Between the last motor of a robot arm and its reducer we need a part that holds both on one axis. All three sit in the wrist housing.

- Housing: a 46 mm bore with a flat floor, a 34 mm opening in that floor, and six M2.5 threads on a 40.5 mm circle.
- Reducer: a 46 mm flange in the same bore. Six long screws pass through it and your part into the housing. Its rear face is flat and lies against your part.
- Motor: 25 mm frame, hanging through the opening. It has a 20 mm pilot 2.5 mm high, and two M2.5 threads on a 28 mm circle, 45° from one of the six screws.
- The motor's shaft, 5 mm thick and 12 mm long, enters the reducer, whose clamping screws meet it 2.5 mm inside the rear face. The shaft's flats begin 3.5 mm from the motor's face.

Motor and reducer are joined on the bench and go in together. The motor gives 0.2 N m at most, and the reducer's case pushes back with up to 8.3 N m. One per arm, 1,500 arms a year.

A plain disc centres both units: its rim fits the housing's bore and its hole takes the motor's pilot. Turning gives both diameters, and the holes follow on the mill. The reducer's 8.3 N m makes only 410 N at the six screws' radius of 20.25 mm, so 6061-T6 is ample, and it is light at the end of the arm.

The rim is 45.97 mm, an easy fit in the 46 mm bore, and the hole is 20 mm.

The motor has threads, so its screws come from the reducer's side, where a flat face leaves no room for heads. They sink into counterbores 5 mm wide and 2.7 mm deep. An M2.5 cap head is 2.5 mm high and stays 0.2 mm below the surface. With 1.3 mm of metal under the heads, the disc becomes 4 mm thick.

That thickness also clears the 2.5 mm pilot by 1.5 mm, and lets the clamping screws meet the shaft 6.5 mm from the motor's face, well on its flats. Six 2.9 mm holes pass the reducer's screws.

The part in CadQuery (millimetres):

```python
"""J6 motor adapter."""

import cadquery as cq

SLIP = 0.03  # comes off pilots and shafts
CLEARANCE = {2.5: 2.9}

# motor
PILOT_D = 20
MOTOR_BOLTS = 2
MOTOR_BOLT_D = 2.5
MOTOR_BOLT_CIRCLE = 28
MOTOR_BOLT_FIRST = 45

# reducer
FLANGE_D = 46
FLANGE_BOLTS = 6
FLANGE_BOLT_D = 2.5
FLANGE_BOLT_CIRCLE = 40.5

ADAPTER_T = 4
ADAPTER_SINK = 2.7
COUNTERBORE_D = 5

d, bore, c = FLANGE_D - SLIP, PILOT_D, 0.3

piece = (
    cq.Workplane("XY")
    .circle(d / 2)
    .circle(bore / 2)
    .extrude(ADAPTER_T)
    .faces("<Z")
    .edges()
    .chamfer(c)
)

# reducer screws
piece = (
    piece.faces(">Z")
    .workplane(origin=(0, 0, ADAPTER_T))
    .polarArray(FLANGE_BOLT_CIRCLE / 2, 0, 360, FLANGE_BOLTS)
    .hole(CLEARANCE[FLANGE_BOLT_D])
)

# motor screws, counterbores
piece = (
    piece.faces(">Z")
    .workplane(origin=(0, 0, ADAPTER_T))
    .polarArray(MOTOR_BOLT_CIRCLE / 2, MOTOR_BOLT_FIRST, 360, MOTOR_BOLTS)
    .cboreHole(CLEARANCE[MOTOR_BOLT_D], COUNTERBORE_D, ADAPTER_SINK)
)

result = piece
```
